Two of these identical pieces, one turned over, form a hinged clamp round a pair of vacuum flanges; 100,000 are needed a year. The flanges are 30 mm across with 15 degree backs on a 20 mm tube, and measure 11.0 mm over the rims before the seal is squeezed and 9.9 mm after. A retaining ring 32 mm across may sit between them.

From the pipe's axis, a 3 mm hinge pin lies 24.5 mm to one side and a 3 mm bolt pin 25.5 mm to the other, both 7 mm above the midplane between the halves and parallel to the pipe. The hinge pin carries a link 2.28 mm thick and 9.5 mm wide, which must not wobble; the other holds a 6.3 mm bolt head. On the opposite half the M5 bolt pulls through a 12 mm washer. Bolt tension reaches 2 kN, at up to 150 °C, within 19 mm along the pipe.

The piece must wedge two rims, hold two pins and survive a strong hand. A380 is die cast, since it keeps its load at 150 °C where zinc creeps. The die draws square to the split face, which frees the groove and both slots without slides.

The groove is 9.8 mm wide at the rims and bears only over the middle 90 degrees. Its ends fall back 0.7 mm per side, to 11.2 mm, and so pass the slack joint. The floor, 32.6 mm across, clears the retaining ring.

The split face stands 0.6 mm back from the axis, so the fork tips meet as a stop before the ring is bent too far. The link's slot is broached to 2.4 mm, because cast draft would let the link rock. The fork slot is 6.6 mm wide and leaves cheeks of 4.8 mm: 2000 / (2 × 4.8 × 3) = 69 MPa under the pin. Two 0.8 mm lips keep the washer on the fork.

CAD program (CadQuery, mm):

```python
"""Clamp half."""

from math import radians, sqrt, tan
import cadquery as cq

FLANGE_D = 30
GROOVE_W = 9.8  # at the flanges' rim
FLANK = 15
ROOT_D = 32.6
ROOT_R, RELIEF_ROOT_R = 1.3, 0.8
BORE_D, LEAD_IN = 22, 0.6
BEARING_ARC = 90  # the middle of each half bears on the flanges
RELIEF, RAMP, RAMP_R = 0.7, 30, 1  # beyond it the flanks ramp back, and pass the rims while the seal is still slack
WIDTH = 16.5
RING_D = 42
SPLIT_Y = 0.6  # the fork tips stay 2 apart on seated flanges, and meet as a stop before the ring is overstrained
SIDE_DRAFT, SLOT_DRAFT = 1.2, 3
EDGE_R = 0.7
BORE_CORNER_R, TIP_CORNER_R = 1.5, 0.8
EAR_X, EAR_Y, EAR_BLEND_R = 24, 12.2, 5
EAR_R = (EAR_Y - SPLIT_Y) / 2
FORK_X, FORK_Y, FORK_BLEND_R = -32, 12.8, 3
HINGE_X, BOLT_X, PIN_Y = 24.5, -25.5, 7
SLOT_FLOOR = 18.8
FORK_SLOT, SLOT_R = 6.6, 0.8
EAR_SLOT = 2.4  # 0.1 over the plated link, so that the loose half hangs level
EAR_SLOT_STOCK = 0.25  # broached off the cast walls, which leaves parallel lands round the pin
LIP_L, LIP_W, LIP_H = 2, 3, 0.8
EJECTOR_X, EJECTOR_Z, EJECTOR_D, EJECTOR_DEPTH = -22, 5.5, 3.6, 0.1
PIN_SEAT_D = 3  # reamed through both cheeks


def slot(floor_x, width, draft=0, stock=0):
    """The room of a slot from its floor outward; as cast it is narrowest at the pin, where the die's halves meet."""
    return (
        cq.Workplane("XZ", origin=(1.5 * floor_x, PIN_Y, 0))
        .sketch()
        .rect(abs(floor_x) - 2 * stock, width - 2 * stock)
        .vertices()
        .fillet(SLOT_R - stock)
        .finalize()
        .extrude(PIN_Y, taper=-draft)
        .mirror("XZ", (0, PIN_Y, 0), union=True)
    )


def flank_z(radius):
    return GROOVE_W / 2 + (FLANGE_D / 2 - radius) * tan(radians(FLANK))


def side_z(y):
    return WIDTH / 2 - (y - SPLIT_Y) * tan(radians(SIDE_DRAFT))


def groove_section(relief, root_r):
    """Half of the groove's section, from inside the bore over the lead-in and the flank to the root."""
    root, mouth = ROOT_D / 2, BORE_D / 2 + LEAD_IN
    side = [(root, flank_z(root)), (mouth, flank_z(mouth)), (mouth - 1, flank_z(mouth) + 1)]
    points = [(mouth - 1, 0), (root, 0), *[(r, z + relief) for r, z in side], (mouth - 1, 0)]
    return (
        cq.Sketch()
        .polygon(points)
        .vertices(cq.selectors.NearestToPointSelector((*side[0], 0)))
        .fillet(root_r)
        .reset()
    )


def revolved(section):
    return cq.Workplane("XZ").placeSketch(section).revolve(180, (0, 0, 0), (0, 1, 0))


def groove():
    """The groove's room: relieved all round, but for a pad with ramped ends on each flank."""
    relieved = revolved(groove_section(RELIEF, RELIEF_ROOT_R))
    ramps = [
        cq.Location((0, 0, 0), (0, 0, 1), end * BEARING_ARC / 2)
        * cq.Location((0, FLANGE_D / 2, GROOVE_W / 2))
        * cq.Location((0, 0, 0), (1, 0, 0), -FLANK)
        * cq.Location((0, 0, 0), (0, 1, 0), end * RAMP)
        for end in (1, -1)
    ]
    pad = relieved.cut(revolved(groove_section(0, ROOT_R)))
    for ramp in ramps:
        pad = pad.intersect(
            cq.Workplane(cq.Plane(ramp)).box(2 * RING_D, 2 * RING_D, RING_D, centered=(True, True, False))
        )
    room = relieved.cut(pad)
    rims = [cq.Vertex.makeVertex(*ramp.toTuple()[0]) for ramp in ramps]
    ramp_edges = [min(room.edges().vals(), key=rim.distance) for rim in rims]
    return room.newObject(ramp_edges).fillet(RAMP_R).mirror("XY", union=True)


machined = True

tip_x = FORK_X + (FORK_Y - SPLIT_Y) * tan(radians(SIDE_DRAFT))
ring_x = sqrt((RING_D / 2) ** 2 - SPLIT_Y**2)

# Ring, fork and ear
half = (
    cq.Workplane("XY", origin=(0, 0, -WIDTH))
    .moveTo(ring_x, SPLIT_Y)
    .threePointArc((0, RING_D / 2), (-ring_x, SPLIT_Y))
    .close()
    .extrude(2 * WIDTH)
    .moveTo(FORK_X, SPLIT_Y)
    .lineTo(EAR_X, SPLIT_Y)
    .threePointArc((EAR_X + EAR_R, SPLIT_Y + EAR_R), (EAR_X, EAR_Y))
    .lineTo(0, EAR_Y)
    .lineTo(0, FORK_Y)
    .lineTo(tip_x, FORK_Y)
    .close()
    .extrude(2 * WIDTH)
    .cut(cq.Workplane("XY", origin=(0, 0, -2 * WIDTH)).circle(BORE_D / 2).extrude(4 * WIDTH))
)
for near, radius in [((RING_D / 3, EAR_Y), EAR_BLEND_R), ((-RING_D / 3, FORK_Y), FORK_BLEND_R),
                     ((BORE_D / 2, SPLIT_Y), BORE_CORNER_R), ((-BORE_D / 2, SPLIT_Y), BORE_CORNER_R),
                     ((FORK_X, SPLIT_Y), TIP_CORNER_R), ((tip_x, FORK_Y), TIP_CORNER_R)]:
    half = half.edges(cq.selectors.NearestToPointSelector((*near, 0))).fillet(radius)

# Drafted sides with rounded edges
sides = (
    cq.Workplane("YZ", origin=(-RING_D, 0, 0))
    .polyline([(0, -side_z(0)), (RING_D, -side_z(RING_D)), (RING_D, side_z(RING_D)), (0, side_z(0))])
    .close()
    .extrude(2 * RING_D)
)
half = half.intersect(sides).faces("<Z or >Z").edges().fillet(EDGE_R)

# Lips that keep the washer on the fork
lip_z = WIDTH / 2 - FORK_Y * tan(radians(SIDE_DRAFT)) - LIP_W / 2
lip = (
    cq.Workplane("ZX", origin=(tip_x + LIP_L / 2, FORK_Y - 1, lip_z))
    .sketch()
    .rect(LIP_W, LIP_L)
    .vertices()
    .fillet(TIP_CORNER_R)
    .finalize()
    .extrude(1 + LIP_H, taper=SLOT_DRAFT)
    .faces(">Y")
    .edges()
    .fillet(LIP_H / 2)
)
half = half.union(lip).union(lip.mirror("XY"))

# Groove, and the cored slots for link and bolt
half = (
    half.cut(groove())
    .cut(slot(SLOT_FLOOR, EAR_SLOT, SLOT_DRAFT, EAR_SLOT_STOCK))
    .cut(slot(-SLOT_FLOOR, FORK_SLOT, SLOT_DRAFT))
)

# Ejector seats on the split face
half = half.cut(
    cq.Workplane("ZX", origin=(EJECTOR_X, SPLIT_Y, 0))
    .pushPoints([(EJECTOR_Z, 0), (-EJECTOR_Z, 0)])
    .circle(EJECTOR_D / 2)
    .extrude(EJECTOR_DEPTH)
)

# Link slot and pin seats
if machined:
    half = half.cut(slot(SLOT_FLOOR, EAR_SLOT)).cut(
        cq.Workplane("XY", origin=(0, 0, -WIDTH))
        .pushPoints([(HINGE_X, PIN_Y), (BOLT_X, PIN_Y)])
        .circle(PIN_SEAT_D / 2)
        .extrude(2 * WIDTH)
    )

result = half
```
